Tightened by hand, often with wet gloves, this nut closes a ring of plastic fingers on a plug's cable. A spanner should fit too. Positions run rearward from the stop bead on the housing's tail, which is 45.5 mm across.

- Tail: external thread 35 × 2 from 0 to 19 mm.
- Fingers: 18 of them round the cable, ending at 36.5 mm. Their outer heels lie at 34.5 mm and radius 14.3 when free. The nut must push them inward by any amount up to 4.8 mm, and reach the bead no sooner than that.
- Cable: sheath 9 to 16 mm, leaving at the rear, pulled with 80 N, which the fingers pass on to the nut.

It is used outdoors and in workshops, at 200,000 a year.

The thread, the closing cone and the grip all fit in one moulding of flame-retardant PA6. The core unscrews, and the outside tapers rearward so that ribs and flats draw straight out of the cavity.

The cone leans 44° to the axis, so each millimetre of travel closes the fingers by nearly as much. From first touch to the bead the nut advances 5.5 mm, or 2.75 turns, and the cone moves the heels in by about 5 mm. A 2 mm pitch keeps the thread self-locking under the fingers' push.

The cable hole is 18.5 mm and flares to 21.5 at the rear, so the sheath does not bend over an edge.

The barrel is 41 mm across at the front, which leaves 3 mm of wall over the thread there; its taper brings that down to 2.3 mm at the thread's rear end. Three panels of ribs, 0.3 mm deep, give gloves a hold. Between them lie three flats, about 19 mm from the axis, where the wall is still about 1.6 mm. No two flats are parallel, so a spanner has one jaw on a flat and the other on the panel opposite.

CAD program (build123d, mm):

```python
"""Gland nut. X is its axis and points forward; x = 0 is the mouth, which meets the bead when the nut is fully home."""

from math import radians, tan
from build123d import *

gland_d = 35
nut_l = 37
rim_d, rim_l, nut_d, nut_flat = 42, 2.5, 41, 19.1
dome_x, cap_x, cap_d = -25.5, -33, 27.5
panel_d, panel_x, panel_angle, panel_ribs, panel_depth = 40.2, -22, 52, 20, 0.3
cable_d, cone_angle, cone_x, nut_thread_x, nut_thread_l = 18.5, 44, -34, -3, 19.5


def across(x):
    """The plane square to the axis at x."""
    return Plane.YZ.offset(x)


def outline(*corners):
    """A face through the corners (x, y) or (x, y, radius)."""
    with BuildSketch(mode=Mode.PRIVATE) as sketch:
        with BuildLine():
            Polyline(*[c[:2] for c in corners], close=True)
        make_face()
        for x, y, radius in (c for c in corners if len(c) == 3):
            fillet(sketch.vertices().sort_by_distance((x, y, 0))[0], radius)
    return sketch.face()


def nut_bore():
    """Half section of the nut's room: mouth, thread and the cone that closes the fingers."""
    cone_r = gland_d / 2 - 1.5
    cone_start = cone_x + (cone_r - cable_d / 2) / tan(radians(cone_angle))
    return outline(
        (0, 0), (0, rim_d / 2 - 2), (-1.5, rim_d / 2 - 2.2), (nut_thread_x, gland_d / 2),
        (-nut_thread_l, gland_d / 2), (cone_start, cone_r), (cone_x, cable_d / 2), (cone_x, 0))


def ribbed(radius):
    """Section of one grip panel."""
    step = panel_angle / panel_ribs / 2
    ribs = [Vector(radius - k % 2 * panel_depth, 0).rotate(Axis.Z, k * step)
            for k in range(-panel_ribs, panel_ribs + 1)]
    return outline((0, 0), *[(p.X, p.Y) for p in ribs])

thirds = [Rot(120 * k, 0, 0) for k in range(3)]
with BuildPart() as part:
    # Rim, barrel, dome and cap
    revolve(outline(
        (0, 0), (0, rim_d / 2, 0.5), (-rim_l, rim_d / 2 - 0.05), (-rim_l - 0.5, nut_d / 2),
        (dome_x, nut_d / 2 - 1, 14), (cap_x, cap_d / 2 + 0.3, 1),
        (-nut_l, cap_d / 2, 2.8), (-nut_l, 0)), Axis.X)
    # Three spanner flats that run out toward the rim
    flat = outline((-rim_l - 0.5, rim_d / 2), (-rim_l - 5, nut_flat + 0.2, 4),
                   (-nut_l, nut_flat - 0.3), (-nut_l, rim_d / 2))
    for turn in thirds:
        extrude(turn * Rot(60, 0, 0) * flat, nut_d / 4, both=True, mode=Mode.SUBTRACT)
    # Three sunk panels of fine ribs between them
    recess = outline((-rim_l - 1.5, nut_flat), (-rim_l - 1.5, rim_d), (-nut_l, rim_d),
                     (-nut_l, nut_flat - 1))
    for turn in thirds:
        revolve(turn * Rot(0.5 - panel_angle / 2, 0, 0) * recess, Axis.X, panel_angle - 1,
                mode=Mode.SUBTRACT)
        loft([turn * (across(-rim_l - 1.5) * ribbed(panel_d / 2)),
              turn * (across(panel_x) * ribbed(panel_d / 2 - 0.3)),
              turn * (across(panel_x - 1.5) * ribbed(panel_d / 2 - 1.2))], ruled=True)
    revolve(nut_bore(), Axis.X, mode=Mode.SUBTRACT)
    # Flared cable entry
    revolve(outline((cone_x, 0), (cone_x, cable_d / 2), (-nut_l, cable_d / 2 + 1.5), (-nut_l, 0)),
            Axis.X, mode=Mode.SUBTRACT)
    # Three notches in the mouth
    with BuildSketch(across(0)):
        with PolarLocations(rim_d / 2 - 2, 3, 90):
            Rectangle(1.6, 3)
    extrude(amount=-1.2, taper=2, mode=Mode.SUBTRACT)

result = part.part
```
